This part drives the brush roller of a robot vacuum and lets the owner lift the roller out by hand. Positions run along its axis from the gearbox's mounting face, inward positive. The acetal gearbox gives it a plain bore of about 11.3 mm from −3 to +2, and a ball bearing of 4 mm bore from 11.4 to 15.4. An acetal idler drives it: module 0.6, 34 teeth, 20°, profile shift −0.3, toothed from 6.6 to 10.2, 16.2 mm away. The roller's square end reaches in as far as +0.3; it is 6.4 mm wide at −4, tapers by 1.5° a side, and enters tilted by up to 7°. It runs at 1,200 rpm with 0.05 N m, and 0.2 N m in a jam, among hair and fine dust; 100,000 are needed a year.

The centre distance settles the gear: 2 x 16.2 / 0.6 − 34 = 20 teeth, shifted by +0.3 to match the idler. Since idler and gearbox are acetal, I mould gear, socket and journals as one piece in nylon, which wears better against them than acetal on itself.

In a jam the teeth see 0.2 N m / 6 mm = 33 N. Over 3.6 mm of face, with a form factor of 0.35, that is 44 MPa for a moment; running it is 11 MPa.

The square hole is 6.7 mm wide at its mouth, 0.3 mm wider than the roller's end there. With only 4.3 mm of engagement, the roller can tilt its way out. About 0.9 mm of wall is left at the hole's corners, so I would not make it larger.

The outer journal runs in the plain bore with about 0.2 mm of play. A 4.04 mm stub presses into the ball bearing. A 12.8 mm shoulder above the gearbox floor keeps the gear in mesh.

CAD program (CadQuery, mm):

```python
"""Roller socket."""

import math
import cadquery as cq

THIN = 2
DRAFT = 0.6
SHIFT = 0.3
ROLLER_STAGES = [(0.6, 20, 34), (0.6, 34, 12), (0.5, 44, 12)]  # from the output: 6.1:1
GEARBOX_TOP = 11.8


def polar(r, angle):
    return r * math.cos(math.radians(angle)), r * math.sin(math.radians(angle))


def turned(points):
    """A body of revolution about an upright axis, from (r, z) points."""
    return cq.Workplane("XZ").polyline(points).close().revolve(360, (0, 0), (0, 1))


def teeth(plane, module, count, shift):
    """The outline of 20 degree involute teeth."""
    pitch, alpha = module * count / 2, math.radians(20)
    base, tip, root = pitch * math.cos(alpha), pitch + module * (0.92 + shift), pitch - module * (1.25 - shift)
    thick = module * (math.pi / 2 + 2 * shift * math.tan(alpha))
    involute = lambda a: math.tan(a) - a
    half = lambda r: math.degrees(thick / (2 * pitch) + involute(alpha) - involute(math.acos(min(base / r, 1))))
    foot = max(base, root)
    middle = (foot + tip) / 2
    wire = plane.moveTo(*polar(foot, -half(foot)))
    for k in range(count):
        mid, following = k * 360 / count, (k + 1) * 360 / count
        wire = (
            wire.threePointArc(polar(middle, mid - half(middle)), polar(tip, mid - half(tip)))
            .lineTo(*polar(tip, mid + half(tip)))
            .threePointArc(polar(middle, mid + half(middle)), polar(foot, mid + half(foot)))
            .lineTo(*polar(root, mid + half(foot)))
            .lineTo(*polar(root, following - half(foot)))
        )
        if k < count - 1:
            wire = wire.lineTo(*polar(foot, following - half(foot)))
    return wire.close()


gear = teeth(cq.Workplane("XY", origin=(0, 0, 6.2)), *ROLLER_STAGES[0][:2], SHIFT).extrude(10.6 - 6.2)
barrel = turned([(0, -4), (5.2, -4), (5.5, -3.6), (5.58, THIN + 0.2), (6.35, THIN + 0.2), (6.4, 6.2), (0, 6.2)])  # the shoulder keeps it in mesh
pivot = turned([(0, 10), (2.7, 10), (2.7, GEARBOX_TOP - 0.4), (2.02, GEARBOX_TOP - 0.4), (2.02, 15), (1.7, 15.4), (0, 15.4)])
socket = (
    cq.Workplane("XY", origin=(0, 0, -4))
    .placeSketch(cq.Sketch().rect(6.7, 6.7).vertices().fillet(0.3))
    .extrude(12, taper=DRAFT)
)

result = gear.union(barrel).union(pivot).cut(socket)
```
